- Closes a stator slot after winding, and separates the two coils in it, which belong to different phases.
- Datum: shaft axis, and the middle of the stator's length.
- Iron: 114 mm long.
- The slot's liner is 0.5 thick. Its two lips leave a gap of 3.8, and their outer faces lie at radius 55.0. Its floor is at radius 73.5.
- Between the liner's flanks there is about 9.8 mm at radius 55.
- The coils begin 1.07 outward of the lips' outer faces at the flanks, and further out toward the slot's middle. They leave a free lane 3.2 wide down the slot's middle, and their end turns begin 4.5 beyond the iron.
- It is pushed in from one end, past finished coils, then varnished.
- 400 V between phases, class F (155 °C).
- 120,000 a year, twelve to a motor.

One T-shaped moulding does both jobs, which saves a separate phase strip in each slot. PPS-GF40 stands the heat and varnish, and is stiff enough to be pushed in from the end.

The head is 9 wide and 1 thick. It fits between the liner's flanks and laps each lip by (9 − 3.8) / 2 = 2.6 mm, which lengthens the path from copper to iron.

The fin is 18.4 high, measured from the head's face, and ends 0.1 short of the liner's floor. It is 1.6 thick at the head and tapers to about 1.2, which releases it from the mould and leaves at least 0.8 to each coil in the 3.2 lane, the root radius apart. That radius is 0.8.

At 132 mm the wedge reaches 9 beyond the iron at each end, so it also parts the end turns where they leave the slot. Cut corners on the head and a 1 mm lead on the fin's ends help it past the wire.

The part in build123d (millimetres):

```python
"""Slot wedge: x runs across the slot, y along the shaft from the middle of the stator's length, and z outward from the head's inner face, which lies at radius 55.0."""

from build123d import *

SLOT_TOP = 54.5
SLOT_BOTTOM = 74
LINER_T = 0.5
WEDGE_W, WEDGE_T, WEDGE_L = 9, 1, 132
FIN_T, FIN_H, FIN_LEAD, FIN_ROOT_R = 1.6, SLOT_BOTTOM - SLOT_TOP - 2 * LINER_T - 0.1, 1, 0.8

# T section: the head shuts the slot, and the fin is the phase separator, which stands in the free lane between the coils, down to the liner's floor, and parts the end turns too
with BuildPart() as part:
    with BuildSketch() as head:
        Rectangle(WEDGE_W, WEDGE_L)
        chamfer(head.vertices(), 2.5)
    extrude(amount=WEDGE_T)
    with BuildSketch():
        Rectangle(FIN_T, WEDGE_L - 1)
    extrude(amount=FIN_H, taper=0.6)
    fillet(part.edges(Select.NEW).filter_by(Axis.Y), FIN_ROOT_R)
    chamfer(part.edges().filter_by(Axis.X).group_by(Axis.Z)[-1], FIN_LEAD)

result = part.part
```
